The fingertip of a thumb prosthesis needs a bracket that hinges on one link and is turned by another.

Datum: main hinge axis, x toward the tip, y toward the nail, z along the pins.
- Main hinge: 3.79 mm screw from below, head 5.3 mm across, bearing at z −3.3. The link above starts at z 4. Two flanged bushes, 4.525 mm outside, 3.2 mm long, flange 0.3 mm; end play 0.1 mm.
- Second hinge at x 3.5, y −7.2. The turning link's top is at z −6; leave 0.35 mm. Its pin comes from below: 3.79 mm shoulder entering 1.4 mm, then a 0.9 mm relief and 1.7 mm of M3 × 0.35.
- The fingertip slides on from the front, its tongue above z −4. Below that its body starts at x 14.7, with a socket 4.96 mm wide and 1.65 mm high that ends at x 20.3. A countersunk M3 screw at x 10.2 enters from below. The fingertip must not rock.
- Loads: 100 N at x 25 toward the nail, 380 N at the second hinge.
- Sweat. 300 a year.

Two hinges and a fingertip mount at three levels make this a milled piece: 420 stainless, hardened, with the bush seat and pilot ground.

The post is 6.6 mm high, z −2.95 to 3.65, which leaves room for the flanges and 0.1 mm of play. It is cut away beneath so that the main screw's head can get in. A gusset carries the load from the post into the arm, and a lobe 4 mm thick reaches the second hinge, enough for 1.4 mm of pilot and a 2.6 mm tapped hole, which takes the pin's relief and thread.

The arm is only 1.65 mm thick, because it fits between the turning link and the fingertip's tongue. It lies edge-on to the pinch, so it is stiff where it matters. Past the screw it becomes a tenon 5 mm wide, ending at x 20, which keeps the fingertip from rocking. A 1.3 mm boss under the screw gives the countersink its depth.

CAD program (CadQuery, mm):

```python
"""Tip bracket."""

from math import acos, atan2, cos, degrees, hypot, radians, sin, tan
import cadquery as cq

TIP_CRANK, TIP_CRANK_ANGLE = 8, -64  # from the main hinge to the second; with the thumb straight the turning link pulls 6.6 from the main hinge's axis
M3_CLEAR = 3.4
M3_SINK = 6.72
EYE_D, LUG_T = 5.6, 3.3
PIN_D = 3.8
PILOT_DEPTH = 1.4
THREAD_D = 3
BUSH_D = 4.5
FLANGE_T = 0.3
END_PLAY = 0.1
ACCESS_R = 2.9  # room for a screw head
LEAD_IN, LEAD_ANGLE = 0.3, 30  # of every bore and seat; the angle is from the axis
CORNER_R = 1.6
DRIVE_UNDER = 4
FOLLOWER_TOP_D = -6
TIP_SCREW_X = 10.2
ARM_TOP, ARM_R = -4, 4.3
ARM_BOSS_H, ARM_BOSS_R = 1.3, 3.9  # takes the countersink
GUSSET_R, GUSSET_ANGLE, NOTCH_X = 5, 30, 2.3
LOBE_T, LOBE_ROOT, LOBE_ROOT_R = 4, (3.4, -1.5), 1.3
TENON_W, TENON_END, TENON_R = 5, 20, 1.5


def polar(r, angle, centre=(0, 0)):
    return centre[0] + r * cos(radians(angle)), centre[1] + r * sin(radians(angle))


def heading(a, b):
    return degrees(atan2(b[1] - a[1], b[0] - a[0]))


def apart(a, b):
    return hypot(b[0] - a[0], b[1] - a[1])


BRACKET_EYE = polar(TIP_CRANK, TIP_CRANK_ANGLE)
GAP = FLANGE_T + END_PLAY / 2  # from a lug to its link, or to the screw head
LUG_A_TOP = DRIVE_UNDER - GAP
ARM_UNDER = FOLLOWER_TOP_D + GAP
POST_TOP, POST_UNDER = LUG_A_TOP, LUG_A_TOP - 2 * LUG_T  # of the post
LEAD_FLARE = LEAD_IN * tan(radians(LEAD_ANGLE))
TIP_SCREW = (TIP_SCREW_X, 0)
THROUGH, NEAR = 40, 1e-4  # longer than any piece is thick; for picking edges


def turned(points):
    """A round piece, from (radius, z) points."""
    return cq.Workplane("XZ").polyline(points).close().revolve(360, (0, 0, 0), (0, 1, 0))


def teardrop(a, ra, b, rb):
    """Two circles and their outer tangents, at the arm's underside."""
    way, spread = heading(a, b), degrees(acos((ra - rb) / apart(a, b)))
    return (
        cq.Workplane("XY", origin=(0, 0, ARM_UNDER))
        .moveTo(*polar(ra, way + spread, a))
        .lineTo(*polar(rb, way + spread, b))
        .threePointArc(polar(rb, way, b), polar(rb, way - spread, b))
        .lineTo(*polar(ra, way - spread, a))
        .threePointArc(polar(-ra, way, a), polar(ra, way + spread, a))
        .close()
    )


def bore(d, length):
    """A hole from z = 0 up, with a lead-in at each mouth."""
    r = d / 2
    return turned([(0, -LEAD_IN), (r + 2 * LEAD_FLARE, -LEAD_IN), (r, LEAD_IN), (r, length - LEAD_IN), (r + 2 * LEAD_FLARE, length + LEAD_IN), (0, length + LEAD_IN)])


def pivot_seat(length):
    """The bore for a pivot screw's shoulder from z = 0 up, and the tapped hole behind it."""
    r, thread = PIN_D / 2, THREAD_D / 2
    return turned([(0, -LEAD_IN), (r + 2 * LEAD_FLARE, -LEAD_IN), (r, LEAD_IN), (r, PILOT_DEPTH), (thread, PILOT_DEPTH), (thread, length), (0, length)])


def bracket_arm(notch):
    """The flat arm from the post's foot round the countersunk screw, and the tenon that the fingertip slides onto."""
    thickness = ARM_TOP - ARM_UNDER
    tenon = (
        cq.Workplane("XY", origin=(TIP_SCREW_X, 0, ARM_UNDER))
        .box(TENON_END - TIP_SCREW_X, TENON_W, thickness, centered=(False, True, False))
        .edges("|Z and >X")
        .fillet(TENON_R)
    )
    return (
        teardrop(TIP_SCREW, ARM_R, BRACKET_EYE, EYE_D / 2)
        .extrude(thickness)
        .union(teardrop(TIP_SCREW, ARM_R, (NOTCH_X, 0), EYE_D / 2).extrude(thickness))
        .cut(notch)
        .union(tenon)
        .edges("|Z")
        .filter(lambda e: abs(apart(TIP_SCREW, e.Center().toTuple()) - ARM_R) < NEAR and abs(abs(e.Center().y) - TENON_W / 2) < NEAR)
        .fillet(CORNER_R)
    )


cone = (GUSSET_R - EYE_D / 2) / tan(radians(GUSSET_ANGLE))
notch = cq.Workplane("XY").box(THROUGH, THROUGH, THROUGH).translate((NOTCH_X - THROUGH / 2, 0, POST_UNDER - THROUGH / 2))

# post and gusset
bracket = (
    cq.Workplane("XY", origin=(0, 0, ARM_UNDER))
    .moveTo(0, EYE_D / 2)
    .threePointArc((-EYE_D / 2, 0), (0, -EYE_D / 2))
    .lineTo(2 * GUSSET_R, -EYE_D / 2)
    .lineTo(2 * GUSSET_R, EYE_D / 2)
    .close()
    .extrude(POST_TOP - ARM_UNDER)
    .intersect(turned([(0, ARM_UNDER), (GUSSET_R, ARM_UNDER), (GUSSET_R, POST_TOP - cone), (EYE_D / 2, POST_TOP), (0, POST_TOP)]))
    .cut(notch)
)

# lobe to the second hinge, arm, and the boss of the countersunk screw
bracket = (
    bracket.union(teardrop(BRACKET_EYE, EYE_D / 2, LOBE_ROOT, LOBE_ROOT_R).extrude(LOBE_T))
    .union(bracket_arm(notch))
    .union(cq.Workplane("XY", origin=(*TIP_SCREW, ARM_UNDER)).circle(ARM_BOSS_R).extrude(-ARM_BOSS_H))
)

# holes
screw_side = cq.Workplane(cq.Plane(origin=(0, 0, ARM_UNDER - ARM_BOSS_H), xDir=(1, 0, 0), normal=(0, 0, -1)))
bracket = (
    bracket.cut(cq.Workplane("XY", origin=(0, 0, POST_UNDER)).circle(ACCESS_R).extrude(-THROUGH))
    .cut(bore(BUSH_D, 2 * LUG_T).translate((0, 0, POST_UNDER)))
    .cut(pivot_seat(LOBE_T).translate((*BRACKET_EYE, ARM_UNDER)))
    .copyWorkplane(screw_side)
    .pushPoints([TIP_SCREW])
    .cskHole(M3_CLEAR, M3_SINK, 90)
)

result = bracket
```
